- Mouth of a hose retractor on a robot arm. A 66 mm corrugated hose slides out through it and bends away sideways; a spring around the hose draws it back.
- Datum: the inside face of the end holder. The holder is 5 mm thick there, with an 80 mm bore. A cover sheet with an 82 mm notch stands 8 to 10 mm outside the datum.
- Inward from the datum, a guide tube with a 94 mm bore surrounds everything.
- The spring is 84 mm outside, of 5 mm wire with 16 coils. It pushes on this part with up to 425 N.
- At the spring's other end a sliding seat, 93.4 mm across, rests 589 mm from the datum. This part must stop it after 450 mm, before the coils close up.
- Constant rubbing, no grease, oil mist. 300 robots a year, one each.

The hose rubs here in every cycle, so I choose acetal, which runs dry and spares the hose. It is turned from tube.

A 5 mm flange lies against the holder and takes the spring. A nozzle of 79.8 mm passes through the holder and ends 19 mm beyond the datum, clear of the cover sheet. Its bore is 69 mm and flares to 75 just inside the mouth, which guides the hose up to the flare's slope of 16°. Bent further, the hose rubs on the edge of the mouth. Left sharp, that edge would be a corner of 106° and would wear into the hose, so I round it to 1.5 mm. The round runs on smoothly from the flare and leaves 0.3 mm of flat end face inside the outer chamfer.

To stop the seat at 589 − 450 = 139 mm, a skirt reaches back 134 mm from the flange. The closed spring needs only about 80, so it never goes solid. The skirt is 93.4 mm outside and 87 inside, with 1.5 mm around the coils.

Coils can lie against the guide's wall and would catch on a square skirt end. The last 10 mm therefore taper open to 92 mm. That leaves a rim 0.7 mm wide for the seat to hit, the price of a smooth entry.

The model, in FreeCAD:

```python
"""Outlet ring. Z points out of the mouth; z = 0 is the flange's face under the spring, 5 mm inward from the brief's datum."""

import math
import FreeCAD as App
import Part
from FreeCAD import Vector

HOSE_D = 66
HOLDER_SIZE = (110, 30, 25)
HOLDER_BORE = 80
HOLDERS_X = (-195, 440)
GUIDE = (100, 94, 87)
SEAT_LENGTH = 36
STROKE = 450
OUTLET_FLANGE = 5
OUTLET_LENGTH = 24
OUTLET_ROUND = 1.5  # radius of the mouth's edge, on which the hose rubs when it bends away by more than the flare's slope
SKIRT_LEAD = (2.5, 10)  # depth and length of the taper that leads the spring's coils from the guide's wall into the outlet ring


def path(points):
    """The corners of a closed outline, as (point, middle of the arc that leads to it or None). A third number chamfers a corner, or rounds it if negative."""
    out = []
    for before, here, after in zip(points[-1:] + points[:-1], points, points[1:] + points[:1]):
        p, size = Vector(here[0], 0, here[1]), here[2] if len(here) > 2 else 0
        u = (Vector(before[0], 0, before[1]) - p).normalize()
        v = (Vector(after[0], 0, after[1]) - p).normalize()
        if size > 0:
            out += [(p + u * size, None), (p + v * size, None)]
        elif size < 0:
            half = u.getAngle(v) / 2
            leg = -size / math.tan(half)
            out += [(p + u * leg, None), (p + v * leg, p + (u + v).normalize() * (size - size / math.sin(half)))]
        else:
            out.append((p, None))
    return out


def outline(points):
    steps = path(points)
    edges = [Part.Arc(a, mid, b).toShape() if mid is not None else Part.LineSegment(a, b).toShape()
             for (a, _), (b, mid) in zip(steps[-1:] + steps[:-1], steps)]
    return Part.Face(Part.Wire(edges))


def turned(profile):
    """Revolves a profile of (radius, height) about Z."""
    return outline(profile).revolve(Vector(0, 0, 0), Vector(0, 0, 1), 360)


GUIDE_FROM, GUIDE_TO = HOLDERS_X[0] + HOLDER_SIZE[1] - HOLDER_SIZE[2], HOLDERS_X[1] - HOLDER_SIZE[1] + HOLDER_SIZE[2]
SPRING_LENGTH = GUIDE_TO - GUIDE_FROM - SEAT_LENGTH - OUTLET_FLANGE
SKIRT = SPRING_LENGTH - STROKE
OUTLET_RING = [(HOSE_D / 2 + 1.5, 0, 1.5), (GUIDE[2] / 2, 0), (GUIDE[2] / 2, SKIRT_LEAD[1] - SKIRT), (GUIDE[2] / 2 + SKIRT_LEAD[0], -SKIRT), (GUIDE[1] / 2 - 0.3, -SKIRT),
               (GUIDE[1] / 2 - 0.3, OUTLET_FLANGE), (HOLDER_BORE / 2 - 0.1, OUTLET_FLANGE),
               (HOLDER_BORE / 2 - 0.1, OUTLET_LENGTH, 0.5), (HOSE_D / 2 + 5, OUTLET_LENGTH, -OUTLET_ROUND), (HOSE_D / 2 + 1.5, OUTLET_LENGTH / 2, -20)]

result = turned(OUTLET_RING)
Part.show(result)
```
